This part closes the top of a drone's two-blade folding propeller and shares the blades' pull with the hub below. From the shaft's axis, the blade pivots stand at x = ±42: at each an M5 button-head bolt passes down through this part and clamps it on a steel sleeve, 8 mm outside, whose top must be held sideways over 1.7 mm. The four screws that fix the hub to the motor have 7 mm heads at (±9, ±15) and must be reached from above with this part in place; the pull to carry is 1.1 kN along x at 4000 rpm, outdoors, and 600 are needed a year.

The bridge is a tie, so it should be a straight bar from pivot to pivot. The screw heads reach in to y = 11.5, and that sets the width: 22 mm, with round ends of the same width, 106 mm long overall.

It is 4 mm thick. An 8 mm seat, 1.7 mm deep, takes each sleeve from below and leaves 2.3 mm under the bolt's head. The bolt passes through a 5.5 mm hole, so the sleeve's seat, and not the bolt, locates the bar.

Two 10 mm holes at x = ±14 take out weight. They leave the weakest section, (22 - 10) x 4 = 48 mm², and 1.1 kN gives 23 MPa there. A low 8 mm boss stands in the middle of the top.

I mill it from 6061-T6, since the seats need depth as well as position: top and outline first, then the underside is faced and seated. Black anodising protects it from the spray.

The part in FreeCAD (millimetres):

```python
"""Hub bridge."""

import FreeCAD as App
import Part
from FreeCAD import Vector

CLEAR = {3: 3.4, 4: 4.5, 5: 5.5}
HUB_END_R = 11
BLADE_PIVOT = 42
BRIDGE_T = 4
BLADE_SLEEVE_D = 8
BLADE_SLEEVE_SEAT = 1.7
BRIDGE_HOLE = (14, 10)


def rod(at, d, length):
    return Part.makeCylinder(d / 2, length, Vector(*at))


outline = Part.Wire([
    Part.LineSegment(Vector(-BLADE_PIVOT, -HUB_END_R, 0), Vector(BLADE_PIVOT, -HUB_END_R, 0)).toShape(),
    Part.Arc(
        Vector(BLADE_PIVOT, -HUB_END_R, 0),
        Vector(BLADE_PIVOT + HUB_END_R, 0, 0),
        Vector(BLADE_PIVOT, HUB_END_R, 0),
    ).toShape(),
    Part.LineSegment(Vector(BLADE_PIVOT, HUB_END_R, 0), Vector(-BLADE_PIVOT, HUB_END_R, 0)).toShape(),
    Part.Arc(
        Vector(-BLADE_PIVOT, HUB_END_R, 0),
        Vector(-BLADE_PIVOT - HUB_END_R, 0, 0),
        Vector(-BLADE_PIVOT, -HUB_END_R, 0),
    ).toShape(),
])
bridge = Part.Face(outline).extrude(Vector(0, 0, BRIDGE_T))
bridge = bridge.fuse(rod((0, 0, BRIDGE_T), 8, 1.5))
for way in (1, -1):
    bridge = bridge.cut(rod((way * BLADE_PIVOT, 0, 0), CLEAR[5], BRIDGE_T))
    bridge = bridge.cut(rod((way * BRIDGE_HOLE[0], 0, 0), BRIDGE_HOLE[1], BRIDGE_T))
    bridge = bridge.cut(rod((way * BLADE_PIVOT, 0, 0), BLADE_SLEEVE_D, BLADE_SLEEVE_SEAT))

result = bridge.removeSplitter()
Part.show(result)
```
